Bellows keep grinding sludge off the machine's two slides. Their outer ends need a fixed plate across the slide: one on the bed and two on the upright column.

Measure from the rail seats, the slide's centre line and the middle of its travel. The bellows' end flange is 242 mm wide, and its top lies 50 mm above the seats. It seats 220 mm from the middle of travel and has five 4.5 mm holes at 0, ±55 and ±110 mm from the centre line, 43.5 mm above the seats.

The iron under the plate is 200 mm wide. At one of the three places an 84 mm wide channel runs through its middle, and a rebate for cables starts 78 mm out on one side. There the iron ends 235 mm from the middle of travel. On the bed another casting starts at 237 mm.

The bellows pull only lightly. Water mist reaches the plate, and one plate has to come off to change a motor. That makes 120 a year.

The flange needs a flat face 242 mm wide and 50 mm high, square to the slide. A plain bar of that section does it. Loads are light, so it is 6061, milled from flat bar and anodised against the mist.

It is 15 mm thick. From the bellows' seat at 220 mm it ends at 235 mm, level with the iron on the column and 2 mm short of the next casting on the bed.

Two 6.6 mm holes run down through the full 50 mm for M6 screws, so the plate comes off from its open side without touching the iron's ends. They lie 70 mm from the centre line. That is the land between the channel, which ends at 42 mm, and the cable rebate, which starts at 78 mm, so the same plate fits all three places. In 15 mm of thickness 4.2 mm of metal remain on each side of a hole.

Five M4 threads, 9 mm deep, take the bellows' screws. They are blind, so no water passes through them, and the nearest are 15 mm to the side of the M6 holes.

CAD program (OpenSCAD, mm):

```openscad
// Bellows plate.

$fn = 96;

CLEAR_M6 = 6.6;  // clearance hole
PITCH_M4 = 0.7;
RUN_OUT = 3;  // pitches of core hole under a blind thread
CARRIAGE_T = 20;
BLOCK_H = 30;
CARRIAGE_TOP = BLOCK_H + CARRIAGE_T;
BELLOWS_W = 242;
BELLOWS_SCREWS = [for (k = [-2:2]) [55 * k, 43.5]];
END_T = 15;
END_HOLES = 140;
eps = 0.01;

// A blind thread along +x, with its core hole running on.
module tap(m, pitch, depth) {
    rotate([0, 90, 0]) {
        translate([0, 0, -eps])
            cylinder(d = m, h = depth + eps);
        translate([0, 0, -eps])
            cylinder(d = m - pitch, h = depth + RUN_OUT * pitch + eps);
    }
}

// stands across the end of a slide; the bellows seats on x = 0
module plate() {
    difference() {
        translate([0, -BELLOWS_W / 2, 0])
            cube([END_T, BELLOWS_W, CARRIAGE_TOP]);

        for (y = [-END_HOLES / 2, END_HOLES / 2])
            translate([END_T / 2, y, -eps])
                cylinder(d = CLEAR_M6, h = CARRIAGE_TOP + 2 * eps);

        for (p = BELLOWS_SCREWS)
            translate([0, p[0], p[1]])
                tap(4, PITCH_M4, 9);
    }
}

plate();
```
